A laser scanner of 160 g sits in a corner of a mobile robot, beyond the end of the chassis rail that has to carry it. With the scanner's axis as datum, x pointing to the robot's near end and y to its near side, the rail's flat top ends at x = −42 mm. It offers two M5 threads at (−90, −30) and (−58, −50). The scanner's base is 54 mm square, turned 45 degrees, with an M3 thread on each half-axis 31.1 mm out; its plugs point down at the middle. The body's rounded wall passes 46 mm from the axis on the diagonal. Shocks reach ten times gravity, and the scanner must not shift its aim. Two per robot, 600 a year.

Aim matters more than strength here. I use a flat 3 mm plate of 5052, which rests on the rail's top and reaches out under the scanner. At the rail's end it is about 72 mm wide. A 16 N shock at 42 mm gives 0.67 N m there, or 6 MPa, and the scanner's own weight bends it by less than 0.01 mm. No folded edge is needed.

The outline follows the scanner's turned base at one end and spreads round the two M5 screws at the other, so the screws have at least 6 mm of metal about their holes. All corners are rounded to 4 mm.

A 20 mm hole in the middle lets the plugs through. Four 3.4 mm holes take the scanner's screws from below, so scanner and plate go in as one unit. Turned half round, the plate serves the opposite corner.

The model, in CadQuery:

```python
"""Lidar plate. Drawn for the rear scanner, about that scanner's axis."""

import math
import cadquery as cq

CLEAR = {3: 3.4, 4: 4.5, 5: 5.5, 6: 6.6, 8: 9}  # clearance holes
LIDAR_X = 330
LIDAR_Y = 200
LIDAR_W = 54
LIDAR_PLATE_T, LIDAR_HOLES, LIDAR_SCREWS = 3, 44, [(240, 170), (272, 150)]


def ring(pcd, count=4, start=45):
    """Places on a bolt circle."""
    turns = [math.radians(start + 360 * k / count) for k in range(count)]
    return [(pcd / 2 * math.cos(a), pcd / 2 * math.sin(a)) for a in turns]


screws = [(x - LIDAR_X, y - LIDAR_Y) for x, y in LIDAR_SCREWS]
reach = LIDAR_W / math.sqrt(2)
outline = [
    (reach, 0),
    (0, reach),
    (screws[0][0] - 14, screws[0][1] + 6),
    (screws[0][0] - 6, screws[1][1] - 10),
    (screws[1][0] + 14, screws[1][1] - 10),
    (0, -reach),
]
plate = (
    cq.Workplane("XY")
    .polyline(outline)
    .close()
    .extrude(LIDAR_PLATE_T)
    .edges("|Z")
    .fillet(4)
    .faces(">Z")
    .workplane(origin=(0, 0, 0))
    .pushPoints(screws)
    .hole(CLEAR[5])
    .pushPoints(ring(LIDAR_HOLES * math.sqrt(2), 4, 0))
    .hole(CLEAR[3])
    .pushPoints([(0, 0)])
    .hole(20)  # way for the plug
)

result = plate
```
